We need a cover for the slanted opening at the front of a robot's forearm. Fitters take it off to reach a drive board.

Take the middle of the casting's flat seat as datum, x along its length. The seat's outer edge is a half ellipse toward -x, with half axes of 54.8 mm along x and 51.5 mm across. Nearly straight sides run on to x = 53.5, where the half width is 50.3 mm. Just beyond, at x = 54, the casting steps up by 3.8 mm. The seat is 10 mm wide round the opening. It has M3 threads at (-34, ±32), (38, ±44) and (47, 0).

A foam gasket, 1.5 mm thick, lies on the seat and must be squeezed to 1 mm, no further. Its screw holes are 5.6 mm wide. A camera swings past, so nothing may stand more than 6 mm above the seat, screw heads included. Expect splashes, dust and the push of a hand. 1,500 a year.

The low headroom asks for a nearly flat plate, yet it must press evenly on foam between screws up to 73 mm apart. A 3 mm plate with a rib underneath does both. The rib is 6 mm high, 13 mm in from the edge, and so drops into the opening 3 mm clear of the seat.

At 1,500 a year I mould it in PC-ABS, which gives rib and feet in one shot. The rib thins from 1.8 mm at its root to 1.5 mm at its tip, to leave the mould.

Round each 3.4 mm screw hole a foot of 5.6 mm diameter stands 1 mm proud. It passes through the gasket and lands on the casting, so the screw can't crush the foam. Gap, plate and an M3 button head add up to 1 + 3 + 1.65 = 5.65 mm, inside the 6 mm. The outer edge is bevelled 1.2 mm.

The model, in CadQuery:

```python
"""Slanted cover. z = 0 is the plate's underside, 1 mm above the casting's seat; x and y are the seat's."""

import math
import cadquery as cq

CLEAR = {2.5: 2.9, 3: 3.4, 4: 4.5, 5: 5.5, 6: 6.6, 8: 9, 10: 11}
GASKET_GAP = 1
STOP_WALL = 1.1  # the foot round each cover screw, which stands on the casting and sets the squeeze
TUBE_R = 51
SLANT = 20
SLANT_END, SLANT_THICK = 54, 3
SLANT_RIB, SLANT_RIB_HEIGHT = 13, 6  # a rib this far from the edge keeps the cover flat on its gasket
SLANT_SCREWS = [(-34, 32), (-34, -32), (38, 44), (38, -44), (47, 0)]


def slant_outline(inset, z, corner=5):
    """The slanted cover's edge, moved in by the inset: a half ellipse toward -x, run on in nearly straight sides."""
    r, end = TUBE_R + 0.5 - inset, SLANT_END - 0.5 - inset
    lean = math.atan2(1.2, end)
    trim = corner * math.tan((math.pi / 2 - lean) / 2)  # from the sharp corner to where its arc begins
    x, y = end - trim * math.cos(lean), r - 1.2 + trim * math.sin(lean)
    return (
        cq.Workplane("XY", origin=(0, 0, z))
        .moveTo(0, r)
        .ellipseArc(r / math.cos(math.radians(SLANT)), r, 90, 270)
        .lineTo(x, -y)
        .tangentArcPoint((end, 1.2 - r + trim), relative=False)
        .lineTo(end, r - 1.2 - trim)
        .tangentArcPoint((x, y), relative=False)
        .close()
        .val()
    )


def loft(*outlines):
    return cq.Workplane(obj=cq.Solid.makeLoft(list(outlines), True))


def screw_feet(cover, spots, hole_d=CLEAR[3]):
    """Adds the feet and screw holes of the cover."""
    r = hole_d / 2 + STOP_WALL
    foot = (
        cq.Workplane("XZ")
        .polyline([(0, -GASKET_GAP), (r - 0.05, -GASKET_GAP), (r, 0), (0, 0)])
        .close()
        .revolve(360, (0, 0), (0, 1))
    )
    for x, y in spots:
        cover = cover.union(foot.translate((x, y, 0)))
    return (
        cover.copyWorkplane(cq.Workplane("XY", origin=(0, 0, SLANT_THICK)))
        .pushPoints(spots)
        .hole(hole_d)
    )


rib = loft(
    slant_outline(SLANT_RIB + 0.15, -SLANT_RIB_HEIGHT, 2),
    slant_outline(SLANT_RIB, 0, 2),
).cut(
    loft(
        slant_outline(SLANT_RIB + 1.65, -SLANT_RIB_HEIGHT, 1),
        slant_outline(SLANT_RIB + 1.8, 0, 1),
    )
)
plate = loft(
    slant_outline(0, 0),
    slant_outline(0.05, SLANT_THICK - 1.2),
    slant_outline(1.2, SLANT_THICK),
)

result = screw_feet(plate.union(rib), SLANT_SCREWS)
```
